Paint and solvent enter a spinning bell's hollow shaft through this fixed holder. Datum: the rear face of the turbine's back cap, forwards positive.

The cap is bored 12 mm to 5.1 and 10 mm to 8; solvent at 10.3 bar enters that bore at 3.8. A 9 mm bore follows to 13. Behind, the body has a 40 mm recess to −4, a 34.2 mm one to −7.2, and a 12.5 mm bore beyond, with a 13.5 x 1.5 face O-ring round its mouth.

The holder carries a 4.5 mm paint tube inside a solvent sleeve, 6.35 by 5.35 mm, both pointing forwards. Paint arrives from behind at 13.8 bar through an M5 fitting, 10 mm across. A 5 mm spring pushes on the holder from behind at radius 14 and brings 60 kV, which must pass on to the cap.

It plugs in from the front. Yearly need: 300.

It must conduct, and paint and solvent run through it, so it is turned from 316 stainless, which also brazes well to the two tubes.

A 34 mm flange, 2.5 mm thick, gives the spring its seat and covers the O-ring behind. Spring and O-ring press the 20 mm boss against the cap, and that contact carries the voltage.

Two lands, 11.9 and 9.9 mm, enter the cap's stepped bore, each with a 1 mm cord O-ring. The small land starts at 2.7 but the cap's large bore runs on to 5.1, so solvent has a ring of space between the seals. A 1.2 mm cross hole leads it into a 5.5 mm chamber round the paint tube, and so into the sleeve.

The bore is stepped for brazing: 6.4 mm for the sleeve down to 5, and 4.6 mm for the tube down to −7. Paint comes through 2.5 mm from the M5 thread at −19. The thinnest wall, 0.95 mm under the front seal, sees only about 4 MPa.

The model, in CadQuery:

```python
"""Feed holder."""

import math
import cadquery as cq

PITCH = {5: 0.8}
SLIP = 0.1  # taken off a spigot
EDGE = 0.4
DRILL_POINT = 118
THIN_GLAND = (1.7, 1.3)  # for a cord of 1
WASH = 18
JET_D = 1.2
FEED_BORE_D, HOLDER_REAR_Z, HOLDER_FLANGE_D, HOLDER_FLANGE_Z, HOLDER_BOSS_D = 12.5, -19, 34, (-7, -4.5), 20  # z from the back cap's rear face, forwards positive
HOLDER_BORES = (12, 10)
HOLDER_SEAL_Z = (0.7, 6)
CENTRE_WASH_Z = 3.8
HOLDER_NOSE_D, HOLDER_NOSE_Z, WASH_CHAMBER = 8.4, (2.7, 7.9, 12), (5.5, 2, 5)  # the chamber: diameter, from z, to z
FEED_TUBE_D = 4.5
FEED_TUBE_BORE = 2.5
FITTING_TAP = 6


def radial(angle, z):
    """The plane at height z whose normal points outward at that angle."""
    a = math.radians(angle)
    return cq.Plane(origin=(0, 0, z), xDir=(0, 0, 1), normal=(math.cos(a), math.sin(a), 0))


def tap_drill(d, pitch):
    return round(d - pitch + 0.001, 1)


def disc(d, z0, z1):
    return cq.Workplane("XY", origin=(0, 0, z0)).circle(d / 2).extrude(z1 - z0)


def groove(mouth, root, z0, z1):
    return cq.Workplane("XY", origin=(0, 0, z0)).circle(mouth / 2 + 0.1).circle(root / 2).extrude(z1 - z0)


def tapped(d, z0, z1):
    """A blind tapped hole, drilled three pitches past the thread."""
    r = tap_drill(d, PITCH[d]) / 2
    end = z1 + 3 * PITCH[d]
    tip = end + r / math.tan(math.radians(DRILL_POINT / 2))
    drill = (
        cq.Workplane("XZ")
        .polyline([(0, z0), (r, z0), (r, end), (0, tip)])
        .close()
        .revolve(360, (0, 0, 0), (0, 1, 0))
    )
    return disc(d, z0, z1).union(drill)


def gland(mouth, bore, z, kind):
    """An O-ring groove in a spigot that goes into this bore."""
    return mouth, bore - kind[0], z, z + kind[1]


CENTRE_WASH_PLANE = radial(WASH, CENTRE_WASH_Z)
HOLDER_SHANK_D, HOLDER_LANDS = FEED_BORE_D - SLIP, [bore - SLIP for bore in HOLDER_BORES]
HOLDER_SEALS = [gland(land, bore, z, THIN_GLAND) for land, bore, z in zip(HOLDER_LANDS, HOLDER_BORES, HOLDER_SEAL_Z)]
HOLDER_SOCKETS = [(6.4, WASH_CHAMBER[2]), WASH_CHAMBER[:2], (FEED_TUBE_D + SLIP, HOLDER_FLANGE_Z[0])]  # diameter and floor: for the sleeve, the solvent, the tube

holder = (
    disc(HOLDER_SHANK_D, HOLDER_REAR_Z, HOLDER_FLANGE_Z[0]).faces("<Z").edges().chamfer(EDGE)
    .union(disc(HOLDER_FLANGE_D, *HOLDER_FLANGE_Z).edges("%CIRCLE").chamfer(0.3))
    .union(disc(HOLDER_BOSS_D, HOLDER_FLANGE_Z[1], 0).faces(">Z").edges().chamfer(0.3))
    .union(disc(HOLDER_LANDS[0], 0, HOLDER_NOSE_Z[0]).faces(">Z").edges().chamfer(0.2))
    .union(disc(HOLDER_LANDS[1], HOLDER_NOSE_Z[0], HOLDER_NOSE_Z[1]).faces(">Z").edges().chamfer(0.2))
    .union(disc(HOLDER_NOSE_D, HOLDER_NOSE_Z[1], HOLDER_NOSE_Z[2]).faces(">Z").edges().chamfer(0.3))
)
for seal in HOLDER_SEALS:
    holder = holder.cut(groove(*seal))
for d, floor in HOLDER_SOCKETS:
    holder = holder.cut(disc(d, floor, HOLDER_NOSE_Z[2]))
holder = holder.cut(disc(FEED_TUBE_BORE, HOLDER_REAR_Z, 0))
holder = holder.cut(tapped(5, HOLDER_REAR_Z, HOLDER_REAR_Z + FITTING_TAP))
jet = cq.Workplane(CENTRE_WASH_PLANE).circle(JET_D / 2).extrude(HOLDER_BORES[1] / 2)
holder = holder.cut(jet)  # as large as the outer jet, so that each takes half

result = holder
```
